Two sweeper brushes on separate arms are lifted together by one actuator. This shaft joins the two sides.
- Datum: the chassis centre line; the shaft lies across it.
- Bearings: two pillow blocks of 25 mm bore, at ±340 mm.
- Lifters: a plate 8 mm thick at ±309 mm on each side, fixed to the shaft. One is driven by the actuator. Each has a pin 110 mm ahead of the shaft, on which its arm rests at about ±435 mm.
- Arms: each turns freely on the shaft in plastic bushes, from ±352 to ±460 mm.
- Collars: 25 mm bore, from ±460 to ±476 mm, hold the arms in place.
- Plugs: plastic, pressed 12 mm into the 17 mm bore at each end.
- Bearings, arms and collars slide on from the ends after the lifters are fixed.
- If one arm jams, up to 110 N·m passes from one lifter to the other.
- It hangs in spray and dust under the deck; 200 a year.

Everything slides on from the ends, so the shaft has one diameter all along and no shoulders. It is 954 mm long, ending 1 mm beyond each collar.

Between the lifters the load is mostly twist. A tube does this nearly as well as a solid bar: 25 mm outside with a 4 mm wall sees 46 MPa at 110 N·m and twists 1.6° between the lifters. In normal lifting at most half of that passes, so the two brushes rise almost level.

Outboard of the lifters the shaft only bends. If an arm jams at its brush, 352 mm ahead, its pin pushes it up with 1000 N, and its bushes pull the shaft up with 690 N, 120 mm outboard of the lifter. With the bearing's share that makes about 92 N·m, or 77 MPa, against a yield point of 355 MPa.

I saw it from drawn S355 tube. Drawn tube can come out over 25 mm and jam in the bearings, so it is ground centreless to 24.95 mm. About 8 µm of zinc all round then brings it to 24.97 mm, which leaves 0.03 mm in the bearings and collars. A 0.4 mm chamfer at each end helps the bushes on without scraping them. The lifters are welded on, and the whole is then zinc-plated. Zinc hardly reaches into so long a bore, so the plugs go in afterwards to keep the spray out.

The part in FreeCAD (millimetres):

```python
"""Middle shaft. z runs along it from one end; the chassis centre line is at z = 477."""

import FreeCAD as App
import Part
from FreeCAD import Vector

PAIRS = FRONT, MIDDLE = 0, 1  # of brushes
SLOT_X = 244
RAIL_X = 340
SHAFT_D, SHAFT_WALL, SHAFT_END = 25, 4, 137
SHAFT_GROUND, SHAFT_CHAMFER = SHAFT_D - 0.05, 0.4  # slides in bearings, bushes and collars
LEVER_IN = 31
LUG_XS = (SLOT_X + LEVER_IN, RAIL_X)

pair = MIDDLE

r, length = SHAFT_GROUND / 2, 2 * (LUG_XS[pair] + SHAFT_END)
bore = SHAFT_D / 2 - SHAFT_WALL

outside = Part.makeCylinder(r, length)
rims = [e for e in outside.Edges if isinstance(e.Curve, Part.Circle)]
outside = outside.makeChamfer(SHAFT_CHAMFER, rims)

result = outside.cut(Part.makeCylinder(bore, length + 2, Vector(0, 0, -1)))
Part.show(result)
```
